Under each motor pod of a six-rotor drone is a round port that must be closed, yet let cooling air in. The closing part also carries the motor's speed controller. Datum: centre of the port, x along the arm.
- Seat: a recess 3 mm deep, flat from the port's radius of 41 mm out to 44.5 mm, then a rounded corner.
- Four M3 standoffs at x ±14, y ±25.
- The controller, 68 x 36 mm and 105 g, lies on the inner face and is glued to it. Its heat sink, 58 x 28 mm, must reach the outside air.
- A fan above draws air up through the part, and rain that gets in must run out.
- Removed from below for service.
- Rain, −10 to +40 °C; 900 a year.

This is a flat disc with holes, so it is laser-cut from 1.5 mm 5052-H32 sheet, with no tool to pay for. At 1.5 mm it lies within the 3 mm recess. The radius is 44.5 mm, so the recess's rounded corner centres it.

A window of 58.6 x 28.6 mm passes the heat sink with 0.3 mm all round, and the rest of the controller lies on the sheet beside it. Four 3.4 mm holes take the screws, just outside the controller's long sides.

The air needs slots where neither controller nor seat covers them. At the controller's ends there is room between x 34 and the port's edge for slots 20 x 4 mm, at radius 37.5. Beside it there is more, so those are 30 x 6 mm, at radius 35. Together they open about 500 mm², and water drains by the same slots.

The part in CadQuery (millimetres):

```python
"""Pod cover. It closes the pod, lets the motor's cooling air in and rain out, and has a window for the speed controller's fins."""

import cadquery as cq

CLEAR = {3: 3.4, 4: 4.5, 5: 5.5}  # clearance holes
COVER_R = 44.5
COVER_T = 1.5
COVER_SCREWS, COVER_VENTS = (28, 50), ((37.5, 20, 4), (35, 30, 6))  # vents fore and aft, and at the sides: radius, length, width
ESC_FINS = (58, 28, 5)


def corners(length, width):
    return [(x * length / 2, y * width / 2) for x, y in ((1, 1), (-1, 1), (-1, -1), (1, -1))]


window = (
    cq.Workplane("XY")
    .rect(ESC_FINS[0] + 0.6, ESC_FINS[1] + 0.6)
    .extrude(COVER_T)
    .edges("|Z")
    .fillet(2)
)

cover = (
    cq.Workplane("XY")
    .circle(COVER_R)
    .extrude(COVER_T)
    .pushPoints(corners(*COVER_SCREWS))
    .circle(CLEAR[3] / 2)
    .cutBlind(COVER_T)
    .cut(window)
)
for n, (r, *vent) in enumerate(COVER_VENTS):
    vents = cq.Workplane("XY").polarArray(r, 90 * n, 360, 2).slot2D(*vent, angle=90).extrude(COVER_T)
    cover = cover.cut(vents)

result = cover
```
